Each jaw of a sprung phone clamp slides on two of these, four to a product and so 400,000 a year. Starting from the plate's end face, against which the jaw shuts, the rod runs inward through a 2.15 mm bore in a 2 mm wall, then through a spring of 3.1 mm outside and 2.3 mm inside diameter that is 38.4 mm long when shut and must be held at its far end; the lane there is 4.2 mm wide, narrows to 3.3 mm at the point where the jaw must stop after 20 mm of travel, and the plate ends at 42 mm. Outward, the plastic jaw offers an M2 thread 4.8 mm deep. With the jaw pulled 20 mm out, the spring gives 9.1 N and the phone's edge pushes 10 mm to one side of the rod. A driver reaches some of them only through a 2.8 mm hole, and they must not work loose.

The rod is really a long screw: its head holds the spring, its shank slides and its tip joins the jaw. At this number I cold head it from 23MnB4 wire and roll the thread, with no cutting.

The shank is 2 mm, which slides in the bore and clears the spring by 0.15 mm all round. It is 44.6 mm long under the head: 38.4 for the spring, 2 for the wall and 4.2 of thread in the jaw. The 4 mm head is 1.4 mm thick, so it ends 0.2 mm inside the plate.

The off-centre push bends the rod by 9.1 × 10 = 91 N mm. At the M2 thread's root, about 1.5 mm across, that is some 270 MPa. Hardened and tempered to 36 HRC, the steel has ample reserve.

A 1.5 mm hex socket, 0.9 mm deep, takes a key thin enough for the access hole. The plain shank wedges at the thread's end and locks the rod in the plastic.

The part in FreeCAD (millimetres):

```python
"""Guide rod. From under its head along +z. A long screw whose head ends the jaw's travel. It goes in until its plain shank wedges in the jaw, which locks it.."""

import math

import FreeCAD as App
import Part
from FreeCAD import Vector

CLAMP_L = 42
END_WALL = 2
ROD_D = 2
ROD_HEAD_D = 4
ROD_HEAD_T = 1.4
ROD_KEY = 1.5
ROD_SOCKET = 0.9
ROD_GRIP = 4.2
SPRING_L = CLAMP_L - END_WALL - ROD_HEAD_T - 0.2
ROD_L = SPRING_L + END_WALL + ROD_GRIP

head = Part.makeCylinder(ROD_HEAD_D / 2, ROD_HEAD_T, Vector(0, 0, -ROD_HEAD_T))
rod = head.fuse(Part.makeCylinder(ROD_D / 2, ROD_L)).removeSplitter()
rod = rod.makeChamfer(0.3, [e for e in rod.Edges if e.CenterOfMass.z > ROD_L - 0.01])

corner_r = ROD_KEY / 2 / math.cos(math.pi / 6)
corners = [
    Vector(
        corner_r * math.cos(i * math.pi / 3),
        corner_r * math.sin(i * math.pi / 3),
        -ROD_HEAD_T,
    )
    for i in range(6)
]
socket = Part.Face(Part.makePolygon(corners + corners[:1])).extrude(Vector(0, 0, ROD_SOCKET))
rod = rod.cut(socket)

result = rod
Part.show(result)
```
